The link from shoulder to elbow of a 5 kg robot. From the shoulder axis: x forward, z to the elbow, y outward from the robot's middle plane.

- Shoulder reducer: face y 81, pilot Ø115 × 4, sixteen M5 threads on Ø100, 5 mm dowel at x 50, O-ring 86 × 2 in the face; 433 N m peak.
- Elbow reducer: z 420, face y 81, pilot Ø90 × 4, sixteen M4 on Ø77, 4 mm dowel at x 38.5, O-ring 67 × 1.5 in the face; 178 N m.
- Steel rings, Ø122 and Ø92, lie under the screw heads.
- Neighbouring housings reach y 76.5.
- 12 mm stop pins at (x, z) = (±50, 80), taking 14 kN, and (50, 357), (−50, 345), taking 7.4 kN.
- 6 mm setting pin at (0, 92) and (−54, 364).
- Conduit Ø34.5 outside, axis y 142.25, clamped by M5 screws at (±27, 156).
- A key reaches each motor along its axis; grease stays in.
- Light; 500 a year.

Milling this link from solid would start with a blank of nearly 16 kg. A sand casting in A356 puts metal only where it is needed, and 500 a year doesn't pay for a die. Heat treatment to T6 gives it strength for the screws and stop pins.

The eyes are Ø164 and Ø132, with a waist 125 mm wide. Outside, a groove of 36 mm radius takes the conduit, with a flat saddle for its clamp. Behind it runs a 10 mm wall, and the inner side is hollowed into eight pockets between 7 mm ribs.

In each eye, 26 mm of metal lies between reducer and ring seat. A hollow in the middle holds grease, and an M12 plug closes it and lets the key in.

The inner faces stand at y 77, half a millimetre clear of the housings. The stop pins are pressed into holes 35 mm deep. Both reducer seats are cut in one set-up, which keeps the two axes parallel.

The model, in build123d:

```python
"""Upper arm."""

import math
from collections import namedtuple
from functools import cache
from build123d import *

ARM_LENGTH = 420  # shoulder axis to elbow axis
STOCK = 2.5
DRAFT = 1.2
LEAD = 0.5
BORED, WIDE_FIT = 100, 0.12  # the largest seat that is bored; play in a milled seat
CLOSE_FIT, PRESS_FIT, M6_OVER = 0.02, 0.04, 0.01  # play of a close pilot; grip of a stop pin; oversize of an m6 pin
PITCH = {3: 0.5, 4: 0.7, 5: 0.8, 6: 1.0, 8: 1.25, 10: 1.5, 12: 1.5, 22: 1.5, 25: 1.5}
CLEARANCE = {3: 3.4, 4: 4.5, 5: 5.5, 6: 6.6, 8: 9, 10: 11}
DOWELS, DOWEL_PROUD, DOWEL_LEAD = {3: 8, 4: 10, 5: 10, 6: 14}, 3, 0.3  # lengths; a dowel finds its hole after the pilot has entered
DOWEL_GRIP = 0.02  # the hole for a reducer's dowel is reamed so much under size
Reducer = namedtuple("Reducer", "d ring length spline pcd bolts bolt out out_pcd out_bolts out_bolt dowel hollow shaft nose")
HOLLOW_32 = Reducer(142, 35, 48, 82, 132, 12, 5, 115, 100, 16, 5, 5, 36, 50, 20)
OPEN_32 = HOLLOW_32._replace(hollow=0)  # shoulder
OPEN_25 = Reducer(110, 26, 38, 64, 102, 12, 4, 90, 77, 16, 4, 4, 0, 0, 0)  # elbow
OUTPUT_Y = 81
ZERO_RADIUS = 92
ZERO_HOLE = 6
ARM_WIDTH, EYES, ARM_INNER, EYE_Y, RAIL_Y, RAIL_SPAN = 125, (164, 132), 77, 118, 140, (45, 125, 335, 400)
RING_SEAT, RINGS = 107, ((122, 60), (92, 40))
BELLY_Y, BELLY_SPAN = 87, (86, 130, 316, 350)
GROOVE, GROOVE_Y, SPINE = 72, 147, 92
POCKET_HALF, POCKET_SPAN, POCKET_FLOOR = 43, (85, 355), 114
RIB, RIB_Y, RIB_PITCH, RIB_SWEEP = 7, 102, 80, 33
J3_ZERO_HOLE = (-54, 364)
BUMPERS = ((50, 80), (-50, 80), (50, 357), (-50, 345))
BUMPER_PIN = (12, 45)
BUMPER_SUNK = 34
BUMPER_BOSS = 22
RING_BOSS, GREASE_PLUG = 3, (12, 8)  # through the plug a key reaches the screw that frees the motor
CLAMP_Z = 156
CLAMP = (70, 18)
CLAMP_SCREW_X = 27
CLAMP_SEAT = 125
WAYS = {"+X": (1, 0, 0), "-X": (-1, 0, 0), "+Y": (0, 1, 0), "-Y": (0, -1, 0), "+Z": (0, 0, 1), "-Z": (0, 0, -1)}
CUT = Mode.SUBTRACT


def facing(way, level, at=(0, 0)):
    """The plane that looks along way at that level; at gives the two other coordinates, in the order x, y, z."""
    origin = list(at)
    origin.insert("XYZ".index(way[1]), level)
    return Plane(tuple(origin), x_dir=(0, 1, 0) if way[1] == "X" else (1, 0, 0), z_dir=WAYS[way])


def polar(radius, angle, centre=(0, 0)):
    return centre[0] + radius * math.cos(math.radians(angle)), centre[1] + radius * math.sin(math.radians(angle))


def bolt_circle(pcd, count, centre=(0, 0), start=None):
    return [polar(pcd / 2, (180 / count if start is None else start) + 360 * k / count, centre) for k in range(count)]


def oblong(a, b, radius=0):
    """Corners (u, v, radius) of a rectangle over the spans a and b."""
    return [(a[0], b[0], radius), (a[1], b[0], radius), (a[1], b[1], radius), (a[0], b[1], radius)]


def span(length, middle=0):
    return middle - length / 2, middle + length / 2


def sides(corners):
    """Lines (start, end, None) and arcs (start, end, middle) round a polygon whose corners are (u, v) or (u, v, radius)."""
    ends = []
    for k, corner in enumerate(corners):
        here, radius = complex(*corner[:2]), corner[2] if len(corner) > 2 else 0
        a, b = (complex(*corners[n % len(corners)][:2]) - here for n in (k - 1, k + 1))
        a, b = a / abs(a), b / abs(b)
        half = math.acos(max(-1, min(1, (a * b.conjugate()).real))) / 2
        run = radius / math.tan(half)
        ends.append((here + a * run, here + b * run, here + (a + b) / abs(a + b) * radius * (1 / math.sin(half) - 1) if radius else None))
    found = []
    for (start, end, middle), following in zip(ends, ends[1:] + ends[:1]):
        found += [(start, end, middle)] * (middle is not None) + [(end, following[0], None)] * (abs(following[0] - end) > 1e-6)
    return [tuple(p if p is None else (p.real, p.imag) for p in side) for side in found]


def outline(way, level, corners):
    """A sketch of that polygon on a plane that looks along way."""
    plane = facing(way, level)
    local = lambda point: tuple(plane.to_local_coords(facing(way, level, point).origin))[:2]
    with BuildSketch(plane) as sketch:
        with BuildLine():
            for start, end, middle in sides(corners):
                ThreePointArc(local(start), local(middle), local(end)) if middle else Line(local(start), local(end))
        make_face()
    return sketch.sketch


def disc(way, level, d, at=(0, 0), bore=0):
    with BuildSketch(facing(way, level, at)) as sketch:
        Circle(d / 2)
        if bore:
            Circle(bore / 2, mode=CUT)
    return sketch.sketch


def section(points):
    """The half section (radius, z) of a piece that is turned about Z."""
    return outline("-Y", 0, points)


Holes = namedtuple("Holes", "mouths d depth thread lead", defaults=(0, 0))


def holes(way, level, points, d, depth, lead=0):
    return Holes([facing(way, level, point) for point in points], d, depth, 0, lead)


def clear(way, level, points, size, depth):
    return holes(way, level, points, CLEARANCE[size], depth)


def tapped(way, level, points, size, depth):
    """Threaded to depth, and drilled three pitches further."""
    return Holes([facing(way, level, point) for point in points], size - PITCH[size], depth + 3 * PITCH[size], (size, depth))


def seat(way, level, d, depth, at=(0, 0), lead=LEAD):
    return holes(way, level, [at], d, depth, lead)


def milled(d):
    """A seat for a bought pilot of d; one that is too large to bore is opened up"""
    return d + (WIDE_FIT - CLOSE_FIT) * (d > BORED)


def drill(*patterns):
    """Cuts those holes, with their lead-in chamfers, out of the part that is being built."""
    for pattern in patterns:
        r, lead = pattern.d / 2, pattern.lead
        mouth = [(r + lead, 0), (r, -lead)] if lead else [(r, 0)]
        if pattern.thread:
            size, depth = pattern.thread
            mouth = [(size / 2, 0), (size / 2, -depth), (r, -depth)]
        with BuildPart() as cutter:
            revolve(section([(0, 0), *mouth, (r, -pattern.depth), (0, -pattern.depth)]), Axis.Z)
        add([cutter.part.moved(plane.location) for plane in pattern.mouths], mode=CUT)


def skim(way, level, corners):
    """A machined face: takes off what stands over that level inside the outline."""
    extrude(outline(way, level, corners), 4 * STOCK, mode=CUT)


def circle(d, at=(0, 0)):
    return oblong(span(d, at[0]), span(d, at[1]), d / 2)


def output_bolts(reducer, centre=(0, 0)):
    return bolt_circle(reducer.out_pcd, reducer.out_bolts, centre)


def output_dowel(reducer, centre=(0, 0)):
    return [polar(reducer.out_pcd / 2, 0, centre)]


def dowel_hole(way, level, reducer, depth, centre=(0, 0)):
    return holes(way, level, output_dowel(reducer, centre), round(reducer.dowel - DOWEL_GRIP, 2), depth, DOWEL_LEAD)


def rise(run, angle=DRAFT):
    return run * math.tan(math.radians(angle))


def round_corners(centre, radius, angles):
    """Corners that make an arc about centre, touching it at those angles."""
    return [(*polar(radius / math.cos(math.radians((b - a) / 2)), (a + b) / 2, centre), radius) for a, b in zip(angles, angles[1:])]


def blend(start, end, centre, radius, angle, fillet_radius):
    """The corner where a line from start to end meets the tangent to a circle at that angle."""
    p, q, normal = complex(*start), complex(*end), complex(*polar(1, angle))
    t = (radius - ((p - complex(*centre)) * normal.conjugate()).real) / ((q - p) * normal.conjugate()).real
    return (p + t * (q - p)).real, (p + t * (q - p)).imag, fillet_radius


ARM_ENDS = ((0, 0), (0, ARM_LENGTH))
ARM_EDGE = ((ARM_WIDTH / 2, 0), (ARM_WIDTH / 2, ARM_LENGTH))
ARM_SIDE = [*round_corners(ARM_ENDS[0], EYES[0] / 2, (-90, -30, 28)), blend(*ARM_EDGE, ARM_ENDS[0], EYES[0] / 2, 28, 60),
            blend(*ARM_EDGE, ARM_ENDS[1], EYES[1] / 2, -9, 150), *round_corners(ARM_ENDS[1], EYES[1] / 2, (-9, 40, 90))]
ARM_PLAN = ARM_SIDE + [(-x, z, r) for x, z, r in reversed(ARM_SIDE)]
ARM_PARTING = ARM_INNER + 1
ARM_BACK = [(EYE_Y, -100), (EYE_Y, RAIL_SPAN[0], 120), (RAIL_Y, RAIL_SPAN[1], 120), (RAIL_Y, RAIL_SPAN[2], 90), (EYE_Y, RAIL_SPAN[3], 90), (EYE_Y, 520), (RAIL_Y + 20, 520), (RAIL_Y + 20, -100)]
ARM_BELLY = [(ARM_PARTING - 1, BELLY_SPAN[0] - 5), (BELLY_Y, BELLY_SPAN[1], 150), (BELLY_Y, BELLY_SPAN[2], 120), (ARM_PARTING - 1, BELLY_SPAN[3] + 4)]
ARM_JOINTS = tuple(zip(ARM_ENDS, (OPEN_32, OPEN_25), RINGS, EYES))
CLAMP_SCREWS = [(side * CLAMP_SCREW_X, CLAMP_Z) for side in (-1, 1)]
CLAMP_PAD = oblong(span(CLAMP[0] + 6), span(CLAMP[1] + 2, CLAMP_Z), 4)
ARM_SEATS = [seat("-Y", ARM_INNER, milled(reducer.out), OUTPUT_Y - ARM_INNER, end) for end, reducer, _, _ in ARM_JOINTS]
ARM_BOLTS = [clear("-Y", OUTPUT_Y, output_bolts(reducer, end), reducer.out_bolt, RING_SEAT - OUTPUT_Y) for end, reducer, _, _ in ARM_JOINTS]
ARM_DOWELS = [dowel_hole("-Y", OUTPUT_Y, reducer, DOWELS[reducer.dowel] - DOWEL_PROUD + 1, end) for end, reducer, _, _ in ARM_JOINTS]
ARM_HOLES = dict(zero=holes("-Y", ARM_PARTING, [(0, ZERO_RADIUS), J3_ZERO_HOLE], ZERO_HOLE, RAIL_Y - ARM_PARTING), clamp=tapped("+Y", CLAMP_SEAT, CLAMP_SCREWS, 5, 10.5),
                 plugs=tapped("+Y", RING_SEAT + RING_BOSS, ARM_ENDS, GREASE_PLUG[0], 13), bumpers=holes("-Y", ARM_INNER, BUMPERS, round(BUMPER_PIN[0] + M6_OVER - PRESS_FIT, 2), BUMPER_SUNK + 1))


def bumper_bosses(root):
    high, r = root - ARM_INNER + 2, BUMPER_BOSS / 2
    with BuildPart() as boss:
        revolve(section([(0, 0), (r + rise(high, 2), 0), (r, high), (0, high)]), Axis.Z)
    return [facing("-Y", root, point).location * Rot(0, 0, 90) * boss.part for point in BUMPERS]


@cache
def upper_arm_skin():
    with BuildPart() as arm:
        extrude(outline("+Y", ARM_PARTING, ARM_PLAN), RAIL_Y + 5 - ARM_PARTING, taper=1.5)
        extrude(outline("+X", -100, ARM_BACK), 200, mode=CUT)
        fillet([e for e in arm.edges() if e.bounding_box().min.Y > EYE_Y - 1 and not (e.geom_type == GeomType.LINE and abs(e.center().X) < 1)], 8)
        add(bumper_bosses(ARM_PARTING + 2))
        # the conduit's groove, with a saddle for its clamp
        with BuildPart(mode=CUT):
            extrude(disc("+Z", RINGS[0][0] / 2 - 22, GROOVE, (0, GROOVE_Y)), ARM_LENGTH - (RINGS[0][0] + RINGS[1][0]) / 2 + 44)
            extrude(outline("-Y", CLAMP_SEAT + 2, oblong(span(GROOVE + 10), span(CLAMP[1] - 2, CLAMP_Z))), 30, taper=-2, mode=CUT)
        for end, reducer, ring, eye in ARM_JOINTS:
            extrude(disc("-Y", ARM_PARTING, eye - 8, end), ARM_PARTING - ARM_INNER + 2, taper=5)
            extrude(disc("+Y", RING_SEAT + RING_BOSS, ring[0] - 2, end), 33, taper=-2, mode=CUT)
    return arm.part


@cache
def upper_arm_room():
    """The arch of the inner side, its ribbed pockets, and a grease room in each eye."""
    middle = sum(POCKET_SPAN) / 2
    with BuildPart() as room:
        extrude(outline("+Y", ARM_PARTING - 1, oblong(span(2 * POCKET_HALF), POCKET_SPAN, 6)), POCKET_FLOOR - ARM_PARTING + 1, taper=2)
        extrude(disc("+Z", 0, SPINE, (0, GROOVE_Y)), ARM_LENGTH, mode=CUT)
        for k in (-1, 0, 1):
            z, sweep = middle + k * RIB_PITCH, -k * rise(POCKET_HALF + 5, RIB_SWEEP)
            for side in (-1, 1):
                x = side * (POCKET_HALF + 5)
                extrude(outline("+Y", RIB_Y, [(x, z - RIB / 2), (x, z + RIB / 2), (side * 2, z + sweep + RIB / 2), (side * 2, z + sweep - RIB / 2)]), 20, taper=-2, mode=CUT)
        extrude(outline("+X", -100, ARM_BELLY), 200)
        for end, reducer, _, _ in ARM_JOINTS:
            extrude(disc("+Y", ARM_INNER - 2, reducer.spline - 4, end), 22, taper=8)
        add(bumper_bosses(POCKET_FLOOR + 1), mode=CUT)
    return room.part


with BuildPart() as arm:
    add(upper_arm_skin())
    add(upper_arm_room(), mode=CUT)
    for end, reducer, ring, eye in ARM_JOINTS:
        skim("-Y", ARM_INNER, circle(eye, end))
        extrude(disc("+Y", RING_SEAT, ring[0] + 2, end, ring[1]), 30, mode=CUT)
    for point in BUMPERS:
        skim("-Y", ARM_INNER, circle(BUMPER_BOSS + 3, point))
    extrude(outline("+Y", CLAMP_SEAT, CLAMP_PAD), RAIL_Y - CLAMP_SEAT, mode=CUT)
    drill(*ARM_SEATS, *ARM_BOLTS, *ARM_DOWELS, *ARM_HOLES.values())

result = arm.part
```
